Two folding blades have to be carried on a drone motor at up to 3,900 rpm. Datum: the motor's top face, on its axis.

The motor offers a pilot 8 mm in diameter and 14 mm high, and four M4 threads at (±9, ±15.5). Each blade pivots on an M6 screw at x = ±36. Its root is 22 mm wide, rounded about the pivot. Over that screw goes a 10 mm bush, 13.3 mm long, which holds root, washers and spring. A flat cap, 22 mm wide, closes the top and must be propped near the middle too. The blades swing against about 1 N·m of friction from washers and spring, but must stop a quarter turn either side of spread.

Each blade pulls outward with 3.3 kN, half of it on the hub; the motor's peak torque is 8 N·m. Spray and rinsing. Yearly number: 1,800, six to a machine.

Balance and a true pilot bore matter at 3,900 rpm, so the hub is symmetrical and milled from 6061 flat bar. It is anodised against spray.

The body is a bar 22 mm wide and 9 mm thick with round ends about the pivots. The thickness gives the M6 screws a deep thread. Beside a pivot hole, 1.65 kN on 16 x 9 mm is only 11 MPa. Ears of 30 x 42 mm carry the four M4 screws. They are only 5 mm thick, so the 4 mm screw heads end level with the bar, below the blades. Torque loads each screw by 8 N·m / (4 x 17.9 mm) = 112 N.

Two pillars rise 13.3 mm, the same as the bushes, and prop the cap. Their outer faces are at x = 24.8. A blade's flank comes to 36 - 11 = 25 mm when it stands square, so the pillar stops it there. The centre bore is 8.03 mm, a close fit on the pilot.

CAD program (build123d, mm):

```python
"""Propeller hub. The pillars carry the cap, and stop each blade a quarter turn either side of spread."""

from build123d import *

CLEAR = {3: 3.4, 4: 4.5, 5: 5.5, 6: 6.6}
PILOT_D = 8
PIVOT_X = 36
HUB_W = 22
HUB_T = 9
HUB_EAR = (30, 42, 5)
HUB_GAP = 13.3
HUB_PILLAR = (15, 24.8)
HUB_SCREWS = [(x, y) for x in (-9, 9) for y in (-15.5, 15.5)]
SIGNS = (-1, 1)


def block(x, y, z):
    """A box between pairs of coordinates."""
    return Solid.make_box(abs(x[1] - x[0]), abs(y[1] - y[0]), abs(z[1] - z[0]), Plane((min(x), min(y), min(z))))


def rounded(wide, high, corner):
    with BuildSketch() as outline:
        RectangleRounded(wide, high, corner)
    return outline.sketch


def hub_bar():
    with BuildSketch() as bar:
        SlotCenterToCenter(2 * PIVOT_X, HUB_W)
    return bar.sketch


def hub_ears():
    return rounded(HUB_EAR[0], HUB_EAR[1], 5.5)


def hub_outline():
    with BuildSketch() as outline:
        add([hub_bar(), hub_ears()])
        fillet([v for v in outline.vertices() if abs(abs(v.X) - HUB_EAR[0] / 2) + abs(abs(v.Y) - HUB_W / 2) < 0.01], 3.5)
    return outline.sketch


with BuildPart() as hub:
    extrude(hub_outline(), HUB_EAR[2])
    extrude(hub_bar(), HUB_T)
    for s in SIGNS:
        add(block((s * HUB_PILLAR[0], s * HUB_PILLAR[1]), (-HUB_W / 2, HUB_W / 2), (HUB_T, HUB_T + HUB_GAP)))
    Hole(PILOT_D / 2 + 0.015)
    with Locations(*HUB_SCREWS):
        Hole(CLEAR[4] / 2)
    with GridLocations(2 * PIVOT_X, 0, 2, 1):
        Hole(3)

result = hub.part
```
